Design the propeller of a 12 V trolling motor that works in weedy fresh water. The motor gives it about 360 W at 1,200 rpm. We want as much standstill thrust as that allows, and it must carry 222 N.

Datum: the rear face of the motor housing, distances aft.

- The housing is 92 mm in diameter. Two bolt heads at 36 mm radius stand out 4.5 mm, and a 26 mm boss stands out 14 mm.
- Shaft: 9.96 mm, with a 4 x 26 mm cross pin at 17.5. It ends in an M8 stud from 31.5 to 48.5, for a 16 mm washer and a locknut.
- A skeg reaches 139 mm below the axis and must touch ground before the blades do.

The owner changes it on the water with a spanner. 30,000 a year.

Thrust from a fixed power grows with the swept area, so I go as wide as the skeg allows: 275 mm, which keeps the tips 1.5 mm inside it. Even an ideal propeller of this size, with its 92 mm hub, gives only 239 N from 360 W. I estimate about 162 N for the real one, so it needs a tank test.

There are two blades of 101.6 mm pitch. Each leading edge leaves the hub and sweeps back through some 150° to the tip, so weed can slide outward. The blades are up to 4.5 mm thick at the hub and 1.2 mm at the edge.

The hub continues the housing's diameter with a 1 mm gap. It is hollow, with a wall of about 3 mm and four ribs, which clears the bolt heads. The cross pin lies in a slot open to the front and takes torque and thrust; the nut only keeps the hub on. Its hexagon starts 8 mm deep in a 25 mm recess, where an open-ended spanner won't reach, and the stud ends 3.5 mm inside the hub, so the nut can't stand clear of it. I therefore have a 13 mm box spanner with its bar packed with every motor, for the owner to keep on board. It is a tube about 18 mm across, which enters the recess and passes over the end of the stud. PA6-GF30 is moulded in one piece, with the parting along the blades.

CAD program (CadQuery, mm):

```python
"""Propeller. z runs forward along the axle, and the rear face of the motor housing lies at z = -175.5."""

from math import copysign, cos, radians, sin, tan
import cadquery as cq

INCH = 25.4
BODY_D = 92
AXLE_D = 10
DRIVE_PIN_D = 4
DRIVE_PIN_X = -193
HUB_X, NUT_SEAT_X, HUB_BOSS_X = (-227.5, -176.5), -211, -191
BLADE_X, BLADE_PITCH, BLADE_RAKE, BLADE_SPAN = -229.5, 4 * INCH, -0.22, (-12, 156)  # the blades are raked forward
BLADE = [(-11, 134, 2.4), (0, 137.5, 3), (10, 131, 3.6), (22, 118, 4.2), (36, 103, 4.5), (52, 89, 4.5), (70, 75, 4.5),
         (90, 65, 4.2), (112, 57, 3.6), (134, 51, 3), (153, 46.8, 2)]  # angle, radius of the leading edge, and thickness
BLADE_TRAIL = [(30, -14), (-38, -14), (-38, 18), (-72, 22, 45), (-112, -3, 60), (-124, -22, 7), (-141, -17), (-160, -40), (-30, -60)]


def polar(r, angle):
    return r * cos(radians(angle)), r * sin(radians(angle))


def rib(x0, x1, y0, y1, z0, z1, draft=0.7, r=0):
    """A rectangle at z0 that narrows toward z1."""
    def section(inset):
        sketch = cq.Sketch().rect(x1 - x0 - 2 * inset, y1 - y0 - 2 * inset)
        return sketch.vertices().fillet(r - inset) if r else sketch

    top = section(abs(z1 - z0) * tan(radians(draft))).moved(cq.Location((0, 0, z1 - z0)))
    return (
        cq.Workplane("XY", origin=((x0 + x1) / 2, (y0 + y1) / 2, z0))
        .placeSketch(section(0), top)
        .loft(ruled=True)
    )


def rod(d, z0, z1, draft):
    """A round of diameter d at z0 that narrows toward z1."""
    long = abs(z1 - z0)
    return cq.Solid.makeCone(d / 2, d / 2 - long * tan(radians(draft)), long,
                             cq.Vector(0, 0, z0), cq.Vector(0, 0, copysign(1, z1 - z0)))


def skin(rings):
    """A solid ruled from ring to ring; a ring is a list of edges, and the first and last are flat."""
    sides = [cq.Face.makeRuledSurface(a, b) for low, high in zip(rings, rings[1:]) for a, b in zip(low, high)]
    ends = [cq.Face.makeFromWires(cq.Wire.assembleEdges(ring)) for ring in (rings[0], rings[-1])]
    return cq.Solid.makeSolid(cq.Shell.makeShell([ends[0], *sides, ends[1]]))


def around(shape, count, start=0):
    """Copies of a shape turned about the axle."""
    return cq.Workplane("XY").polarArray(0, start, 360, count).eachpoint(lambda loc: shape.moved(loc))


def on_blade(angle, r, lift=0):
    """A point of the blades' screw surface."""
    return cq.Vector(*polar(r, 180 - angle), BLADE_X + BLADE_PITCH * angle / 360 - BLADE_RAKE * (r - BODY_D / 2) + lift)


def hub_ring(r, z=None, floor=HUB_X[0] + 3.5):
    """A ring at z, or one that climbs from `floor` along both blades and drops back between them."""
    (a0, a1), steps = BLADE_SPAN, list(range(17))
    climb = [(a, max(on_blade(a, r).z, floor)) for a in (a0 + (a1 - a0) * k / 16 for k in steps)]
    low, high = climb[0][1], climb[-1][1]
    drop = [(a1 + (a0 + 180 - a1) * k / 16, high + (low - high) * k / 16) for k in steps]
    return [
        cq.Edge.makeSpline([cq.Vector(*polar(r, turn - a), z or height) for a, height in run], parameters=steps)
        for turn in (180, 0)
        for run in (climb, drop)
    ]


r, slot, (aft, front), sections = BODY_D / 2, DRIVE_PIN_D / 2 + 0.1, HUB_X, []
for angle, reach, thick in BLADE:
    sides = [
        [on_blade(angle, q, way * t / 2) for q, t in ((r - 2, thick), ((r + reach) / 2 - 1, thick * 0.9 + 0.4), (reach, 1.2))]
        for way in (1, -1)
    ]
    sections.append(cq.Wire.assembleEdges([
        cq.Edge.makeSpline(sides[0]),
        cq.Edge.makeLine(sides[0][2], sides[1][2]),
        cq.Edge.makeSpline(sides[1][::-1]),
        cq.Edge.makeLine(sides[1][0], sides[0][0]),
    ]))

trail = (
    cq.Workplane("XY", origin=(0, 0, aft - 10))
    .polyline([corner[:2] for corner in BLADE_TRAIL])
    .close()
    .extrude(front - aft + 10)
)
for x, y, *radius in BLADE_TRAIL:
    if radius:
        corner = cq.selectors.NearestToPointSelector((x, y, (aft - 10 + front) / 2))
        trail = trail.edges("|Z").edges(corner).fillet(radius[0])
blade = cq.Solid.makeLoft(sections).cut(trail.val())

propeller = cq.Workplane(obj=skin([hub_ring(r - 2, aft), hub_ring(r - 0.4, aft + 2), hub_ring(r + 0.1), hub_ring(r - 0.45, front)]))
propeller = propeller.cut(rod(2 * r - 6.2, front, aft + 3, draft=0.6)).union(around(blade, 2))
propeller = (
    propeller
    .union(rod(31, aft + 2, NUT_SEAT_X + 3, draft=1))
    .union(rod(17, NUT_SEAT_X, HUB_BOSS_X, draft=0.7))
    .union(rib(-4.6, 4.6, -16.6, 16.6, aft + 2, HUB_BOSS_X, r=2))
    .union(around(rib(7, r - 2, -1.5, 1.5, aft + 2, HUB_BOSS_X - 2, 0.6).val(), 4, 45))
)

axle_hole = cq.Workplane("XY", origin=(0, 0, NUT_SEAT_X)).circle((AXLE_D + 0.1) / 2).extrude(HUB_BOSS_X - NUT_SEAT_X)
propeller = propeller.cut(rod(25, aft, NUT_SEAT_X, draft=1)).cut(axle_hole)

# slot of the drive pin
slot_z = DRIVE_PIN_X - DRIVE_PIN_D / 2
pin_slot = cq.Workplane("XY", origin=(0, 0, slot_z)).rect(2 * slot, 2 * 13.4).extrude(HUB_BOSS_X - slot_z)
propeller = propeller.cut(pin_slot)
pocket = rib(-slot, slot, 8.5, 13.4, slot_z, NUT_SEAT_X + 3)
propeller = propeller.cut(pocket).cut(pocket.rotate((0, 0, 0), (0, 0, 1), 180))

result = propeller
```
